Cables and an air hose climb the front face of a palletizer's rear post in this part, 20 of which are made a year for damp halls. From the post's centre line and the floor, M5 threads in the post are 31 mm toward the machine's middle, 558 and 2387 mm up. A beam moves up and down 67 mm from the centre line on that side. Inside go three lines of 10 mm, one of 8, one of 6 and six of 4 mm. They come in at the bottom, and at the top some go on to a second duct that starts at 2480 mm, while others turn forward into a hanging energy chain. The chain's fixed end, 50 mm wide, is screwed to this part's front with two M4 screws at 2334 mm, 32 mm apart, and pulls with some 50 N.

The lines add up to about 390 mm² of section. A 50 x 50 x 2 tube has 2116 mm² inside, so they fill under a fifth and can be pulled in one by one. Its 50 mm also matches the chain's end, and it leaves 11 mm to the moving beam.

A closed tube hides its own fixing screws. I saw both ends at 45 degrees, so that the back wall stands out 50 mm beyond the front at each end. The screw holes, 13 mm from each tip, are then open to a key from the front, and the slanted mouths give the cables room to bend in and out. As drawn, though, the cut leaves the front wall a sharp 45-degree edge on its inside, just where cables turn forward to the chain, and it can cut their sheaths. The inner edges of both mouths must be filed round, to a radius of 1 mm, before any cable goes in.

For the chain, the 2 mm front wall is too thin to tap, so it has two 6 mm holes for M4 rivet nuts. Galvanised DX51D tube needs no paint after sawing to 1855 mm and drilling.

The part in OpenSCAD (millimetres):

```openscad
/* Lower duct. The origin is on the tube's axis, level with its lower tip: 545 above the floor, and from the post's centre line 75 forward and 31 toward the machine's middle.
x points forward, away from the post, y toward the machine's middle and z up. */

$fn = 96;
eps = 0.01;

SIDES = [-1, 1];
CLEAR_5 = 5.5;
RIVET_NUT_4 = 6;  // hole, for thin tube walls
LOWER_DUCT = [50, 50];
WALL = 2;
LOWER_DUCT_Z = [545, 2400];
DUCT_SCREW = 13;
END_L = 32;
END_HOLE = END_L / 2;
FIXED_END_Z = LOWER_DUCT_Z[1] - LOWER_DUCT[0] - END_L;

w = LOWER_DUCT[0];
length = LOWER_DUCT_Z[1] - LOWER_DUCT_Z[0];


module rounded_rectangle(size, r) {
    offset(r = r) square([size[0] - 2 * r, size[1] - 2 * r], center = true);
}

// A cold-formed hollow section along z.
module tube(size, wall, length) {
    linear_extrude(length) difference() {
        rounded_rectangle(size, 2 * wall);
        rounded_rectangle([size[0] - 2 * wall, size[1] - 2 * wall], wall);
    }
}

// The side view between the two 45 degree end cuts, longest at the rear.
module mitred_ends() {
    rotate([90, 0, 0])
        linear_extrude(LOWER_DUCT[1] + 2, center = true)
            polygon([
                [-w / 2 - eps, -eps],
                [w / 2 + eps, w + eps],
                [w / 2 + eps, length - w - eps],
                [-w / 2 - eps, length + eps]
            ]);
}

// A hole along x through one wall, whose rear face is at the point.
module drill(d, point) {
    translate(point) rotate([0, 90, 0])
        translate([0, 0, -eps]) cylinder(d = d, h = WALL + 2 * eps);
}


difference() {
    intersection() {
        tube(LOWER_DUCT, WALL, length);
        mitred_ends();
    }
    for (z = [DUCT_SCREW, length - DUCT_SCREW])
        drill(CLEAR_5, [-w / 2, 0, z]);
    for (s = SIDES)
        drill(RIVET_NUT_4, [w / 2 - WALL, s * END_HOLE, FIXED_END_Z + END_HOLE - LOWER_DUCT_Z[0]]);
}
```
